- Closes the top of a side brush's hub, drives it, and plugs onto the brush shaft.
- Datum: brush axis, heights from the floor, mm.
- Shaft stem, from above: 5 across, flats 3.6 apart, shoulder at 15.4, spring barbs 5.8 across with backs at 7.95.
- Hub: a cup, inside radius 16.6, with a ledge at 11.4 and rim at 12.6.
- Three windows in the hub at 120 degrees: radius 9 to 11.6, 4 wide, in pads that end at 11.1.
- Outside each window a hook rises: 3.3 wide, radius 11.6 to 12.5. Its barb points inward to radius 10.85, underside at 15.1.
- Under each window lies a bristle plug 3.62 thick. Its centre is at height 8.5 at radius 7.5 and falls 13.5 degrees outward.
- 3 N mm to the hub; 10 N when the owner pulls the brush off.
- 400,000 a year.

Torque and pull both pass through this piece, from the shaft's stem to the hub. PP suits it, since the socket is used again and again and nothing here has to be very stiff.

The centre is a barrel 7.6 across from 8 to 15.4. Its hole is 5.12 with flats 3.72 apart, 0.12 looser than the stem, and a funnel at the top finds the stem when the owner pushes the brush on. The barbs catch under the barrel's lower end.

A disc 1.2 thick sits on the hub's ledge with 0.2 round its edge and keeps hair out. Three slots in it let the hub's hooks through.

Beside each slot stands a leg, 3.6 wide. Its head ends at 15, so the hook's barb bites 0.5 over it with 0.1 of slack, and this takes the 10 N pull. Its foot enters the hub's window and drives the hub. The foot is cut at 13.5 degrees to end 0.15 above the bristle plug.

The part in build123d (millimetres):

```python
"""Retainer."""

import math
from functools import cache
from build123d import *

ADD, CUT, KEEP = Mode.ADD, Mode.SUBTRACT, Mode.INTERSECT


def lean(height, draft=1.0):
    """How far a wall with this draft moves over that height."""
    return height * math.tan(math.radians(draft))


THIN = 1.4
DRAFT = 1.0
RIB_DRAFT = 0.6
PLAY = 0.2
BRUSH_STEM = (5, 3.6, 2.6)
STEM_PLAY = 0.12
HUB_R = 18
HUB_Z = 4
HUB_TOP_Z = 12.6
SOCKET_Z = (8, 15.4)
SOCKET_D = 7.6
RETAINER_Z = 11.4
LEG_R = (9.2, 11.35)
LEG_W = 3.6
LEG_TOP_Z = 15
TUFT_R = 7.5
TUFT_Z = 8.5
TUFT_TILT = 13.5
TUFT_D = 3.62


def turned(profile, mode=ADD):
    """Revolves (r, z) corners about the upright axis; a third number rounds that corner."""
    with BuildSketch() as section:
        Polygon(*[p[:2] for p in profile], align=None)
        for p in profile:
            if len(p) > 2:
                fillet(section.vertices().sort_by_distance(p[:2])[0], p[2])
    add(Solid.revolve(Plane.XZ * section.face(), 360, Axis.Z), mode=mode)


def prism(outline, z0, z1, mode=ADD, draft=DRAFT):
    """Extrudes an outline from z0 to z1, up or down. It narrows on its way by the draft, or widens by a negative one."""
    way = math.copysign(1, z1 - z0)
    solid = Solid.extrude(Pos(0, 0, z0) * outline.face(), (0, 0, z1 - z0))
    if draft:
        sides = [f for f in solid.faces() if abs(f.normal_at().Z) < 0.5]
        solid = solid.draft(sides, Plane((0, 0, z0), z_dir=(0, 0, way)), draft)
    add(solid, mode=mode)


def block(xs, ys, z0, z1, mode=ADD, draft=DRAFT, corner=0):
    """A rectangular prism over the spans xs and ys."""
    with BuildSketch() as plan:
        with Locations((sum(xs) / 2, sum(ys) / 2)):
            Rectangle(abs(xs[1] - xs[0]), abs(ys[1] - ys[0]))
        if corner:
            fillet(plan.vertices(), corner)
    prism(plan.sketch, z0, z1, mode, draft)


def post(d, z0, z1, mode=ADD, draft=RIB_DRAFT):
    """A round boss or hole, d across at z0."""
    turned([(0, z0), (d / 2, z0), (d / 2 - lean(abs(z1 - z0), draft), z1), (0, z1)], mode)


def across(profile, width, mode=ADD):
    """Extrudes (x, z) corners to both sides of the plane y = 0."""
    with BuildSketch(Plane.XZ.offset(-width / 2)) as section:
        Polygon(*profile, align=None)
    add(Solid.extrude(section.sketch.face(), (0, -width, 0)), mode=mode)


def span(width, middle=0):
    return middle - width / 2, middle + width / 2


def flatted_outline(d, flats, turn=0):
    """A circle with two flats, which lie along x."""
    with BuildSketch() as plan:
        Circle(d / 2)
        Rectangle(2 * d, flats, rotation=turn, mode=KEEP)
    return plan.sketch


def stem_outline(stem, grow=0):
    return flatted_outline(stem[0] + grow, stem[1] + grow, 90)


@cache
def retainer_leg():
    """Its foot keys into a window of the hub and ends clear of the tuft; a hook of the hub catches its head"""
    foot = lambda r: TUFT_Z + TUFT_D / 2 + PLAY - lean(r - TUFT_R, TUFT_TILT)
    with BuildPart() as leg:
        block(LEG_R, span(LEG_W), HUB_TOP_Z, LEG_TOP_Z, draft=RIB_DRAFT)
        block(LEG_R, span(LEG_W), HUB_TOP_Z, HUB_Z, draft=RIB_DRAFT)
        across([(0, 0), (HUB_R, 0), (HUB_R, foot(HUB_R)), (0, foot(0))], 2 * LEG_W, CUT)
    return leg.part


@cache
def make_retainer():
    """Closes and drives the hub, and takes the spindle's stem"""
    (low, top), r, rim = SOCKET_Z, SOCKET_D / 2, HUB_R - THIN - 0.15
    with BuildPart() as retainer:
        turned([(0, low), (r - 0.05, low), (r, RETAINER_Z, 0.4), (rim - 0.05, RETAINER_Z), (rim, HUB_TOP_Z), (r, HUB_TOP_Z, 0.4), (r - 0.05, top), (0, top)])
        with PolarLocations(0, 3):
            block((LEG_R[1] - 0.5, LEG_R[1] + 2.2), span(LEG_W + 2 * PLAY), HUB_TOP_Z, RETAINER_Z, CUT, -DRAFT)
            add(retainer_leg())
        prism(stem_outline(BRUSH_STEM, STEM_PLAY), low, top, CUT, -RIB_DRAFT)
        post(BRUSH_STEM[0] + 1, top, top - 1, CUT, 50)
    return retainer.part


result = make_retainer()
```
